Two small servo motors in a robot's wrist each need a rear plate that holds a bearing and a brake. One plate must serve both. Datum: the joint face with the motor case, z toward the motor.

- Case: 56 mm outside, 42 mm bore; four M3 screws on a 50 mm circle at 45° pass through the plate.
- Bearing 8 × 16 × 5 mm, its front at z = 1.5.
- Brake: 30 mm across, seated at z = −5, with a 13 × 1 mm spigot and four M2 screws on a 25 mm circle at 45°. Torque 0.2 N m.
- One of the motors stands on a body with a 42 mm seat, 2.7 mm deep, whose face is at z = −2.5. It also swings between bosses 51 mm apart, measured along 0°.
- Motor lead in a 5.9 mm bush at radius 14 mm, 270°.
- M3 earth screw at radius 18.2 mm, 0°; the earth must pass on to the case.
- 400 a year.

A single plate for both motors doubles the batch and saves a drawing, at the cost of features that one motor does not use. It is turned from 6061-T6 and left bare to carry the earth.

The flange is 56 mm across and only 2.5 mm thick, since the case screws clamp it to the case. A 41.97 mm spigot stands on each side: 1.5 mm long into the case, and 2.5 mm long into the body's seat. The case-side spigot and the 16.03 mm bearing seat are turned in one chucking, so the shaft stays in line with the stator.

The seat is 5.2 mm deep and gives the bearing 0.2 mm of room. Behind it a 13 mm bore, 1.3 mm deep, takes the brake's spigot. Brake and earth threads go right through the 6.5 mm middle.

Two flats bring the flange to 49 mm across, so it passes the bosses with 1 mm each side.

The model, in build123d:

```python
"""Wrist end plate."""

import math
from types import SimpleNamespace as Sizes
from typing import NamedTuple
from build123d import *

LEAD_IN = 0.5
PLAY = 0.03
PITCH = {2: 0.4, 2.5: 0.45, 3: 0.5, 4: 0.7, 5: 0.8, 6: 1}
CLEAR = {2: 2.4, 2.5: 2.9, 3: 3.4, 4: 4.5, 5: 5.5, 6: 6.6}
LEAD_AT = 270
BUSH_WALL = 0.75  # of the bush that guards the motor's lead in an end plate
WRIST_MOTOR = Sizes(od=56, pcd=50, stator=42, air_gap=26, front=6, shaft=8, rotor_seat=10, nose=11, flange=2.5, spigot=1.5, pilot=2.5, flats=(49, 2),
                    brake=30, brake_long=12, encoder_long=6, brake_pcd=25, brake_screw=2, register=(13, 1), hub=10,
                    lead_r=14, lead_hole=4.5, brake_lead=(3.8, -13), signal_r=9, tail=7, flat=0.5, earth=(36.4, 3))


def polar(d, angles):
    return [(d / 2 * math.cos(math.radians(a)), d / 2 * math.sin(math.radians(a))) for a in angles]


def circle_of(d, count, phase=0):
    return polar(d, [phase + 360 * k / count for k in range(count)])


def top_at(z, x=0, y=0):
    return Plane((x, y, z), (1, 0, 0), (0, 0, 1))


def oblong(w, h, r=0):
    with BuildSketch() as plan:
        RectangleRounded(w, h, r) if r else Rectangle(w, h)
    return plan.sketch


def stepped(start, *steps, edge=LEAD_IN, bore=False):
    """A turned contour [(d, z)] through steps (d, z at which it ends). Every outer corner is chamfered by edge."""
    points, way = [], -1 if bore else 1
    for k, (d, end) in enumerate(steps):
        begin = steps[k - 1][1] if k else start
        for z, near, side in ((begin, k - 1, 1), (end, k + 1, -1)):
            rise = way * (d - steps[near][0]) / 2 if 0 <= near < len(steps) else math.inf
            c = min(edge, rise / 2, (end - begin) / 3)
            points += [(d - 2 * way * c, z), (d, z + side * c)][::side] if c > 0 else [(d, z)]
    return points


def turned(outside, inside=(), mode=Mode.ADD):
    """Revolves the section between two contours about z."""
    inside = inside or [(0, outside[0][1]), (0, outside[-1][1])]
    revolve(Face(Wire.make_polygon([(d / 2, 0, z) for d, z in [*outside, *inside[::-1]]])), Axis.Z, mode=mode)


class Cut(NamedTuple):
    """A machined feature at points of a face. how: face, pocket, seat (a fit, with a lead-in), drill, ream, tap, back (a ring behind a flange,
    from size[0] to size[1] across), ramp (the way of a disc cutter behind a flange: size is its diameter and its run along x) or shape (size is a sketch).
    above: how far metal stands over the face before the cut."""
    how: str
    face: Plane
    points: list
    size: object
    depth: float = 0
    above: float = 0


def through(m, thick):
    """Thread depth of a hole that is tapped right through."""
    return thick + 2.5 * PITCH[m]


def drill_depth(cut):
    return cut.depth + {"tap": 3 * PITCH.get(cut.size, 0), "ream": 1.5, "drill": 0.5}[cut.how]


def drill_size(cut):
    return {"tap": cut.size - PITCH.get(cut.size, 0), "ream": round(cut.size - 0.2, 1), "drill": cut.size}[cut.how]


def cutter(cut):
    top, low = cut.above, -cut.depth
    if cut.how == "shape":
        return Solid.extrude(cut.size.face().moved(Pos(0, 0, low)), (0, 0, top - low))
    if cut.how == "ramp":
        return Solid.extrude(Face(Wire.make_circle(cut.size[0] / 2)), (cut.size[1], 0, low))
    if cut.how == "back":
        section = [(cut.size[0], low), (cut.size[1], low), (cut.size[1], low - cut.above), (cut.size[0], low - cut.above)]
    elif cut.how in ("face", "pocket"):
        section = [(0, top), (cut.size, top), (cut.size, low), (0, low)]
    elif cut.how == "seat":
        mouth = cut.size + 2 * LEAD_IN
        section = [(0, top), (mouth, top), *([(mouth, 0)] if top else []), (cut.size, -LEAD_IN), (cut.size, low), (0, low)]
    else:
        d, floor = drill_size(cut), -drill_depth(cut)
        section = [(0, top), (cut.size, top), *([(cut.size, low), (d, low)] if d != cut.size else []), (d, floor), (0, floor - d / 2 * math.tan(math.radians(20)))]
    return Solid.revolve(Face(Wire.make_polygon([(d / 2, 0, z) for d, z in section])), 360, Axis.Z)


def machine(cuts):
    """Takes the machined features off the part that is being built."""
    tools = [tool.moved(cut.face.location * Pos(*p)) for cut in cuts for tool in [cutter(cut)] for p in cut.points]
    if tools:
        add(tools, mode=Mode.SUBTRACT, clean=False)


def lead_hole(g):
    """Where the motor's lead passes."""
    return polar(2 * g.lead_r, [LEAD_AT])


def shaft_flat(end, d, deep, long):
    """A flat on the +x side of a shaft, from one of its end faces."""
    return Cut("shape", end, [(d / 2 - deep + 2, 0)], oblong(4, d), long)


def cheek_flats(end, long):
    """Two flats, at 0 and 180 degrees, that let the motor on the body swing between the bosses."""
    m = WRIST_MOTOR
    return [shaft_flat(face, m.od, (m.od - m.flats[0]) / 2, long) for face in (end, end.rotated((0, 0, 180)))]


WRIST_PLATE_REAR = -WRIST_MOTOR.flange - WRIST_MOTOR.pilot


def wrist_plate_contours():
    """z = 0 is the end of the motor's case."""
    m = WRIST_MOTOR
    return (stepped(WRIST_PLATE_REAR, (m.stator - PLAY, -m.flange), (m.od, 0), (m.stator - PLAY, m.spigot), edge=0.4),
            stepped(WRIST_PLATE_REAR, (m.register[0], m.spigot - 5.2), (16 + PLAY, m.spigot), edge=0.3, bore=True))


def wrist_plate_cuts():
    m, thick = WRIST_MOTOR, WRIST_MOTOR.spigot - WRIST_PLATE_REAR
    return [Cut("drill", top_at(0), circle_of(m.pcd, 4, 45), CLEAR[3], m.flange), Cut("tap", top_at(m.spigot), circle_of(m.brake_pcd, 4, 45), 2, through(2, thick)),
            Cut("drill", top_at(m.spigot), lead_hole(m), m.lead_hole + 2 * BUSH_WALL, thick), Cut("tap", top_at(m.spigot), polar(m.earth[0], [0]), m.earth[1], through(m.earth[1], thick))]


def wrist_plate_flats():
    return cheek_flats(top_at(WRIST_MOTOR.spigot), WRIST_MOTOR.spigot + WRIST_MOTOR.flange + 0.2)


contours = wrist_plate_contours()
cuts = wrist_plate_cuts() + wrist_plate_flats()

with BuildPart() as part:
    turned(*contours)
    machine(cuts)

result = part.part
```
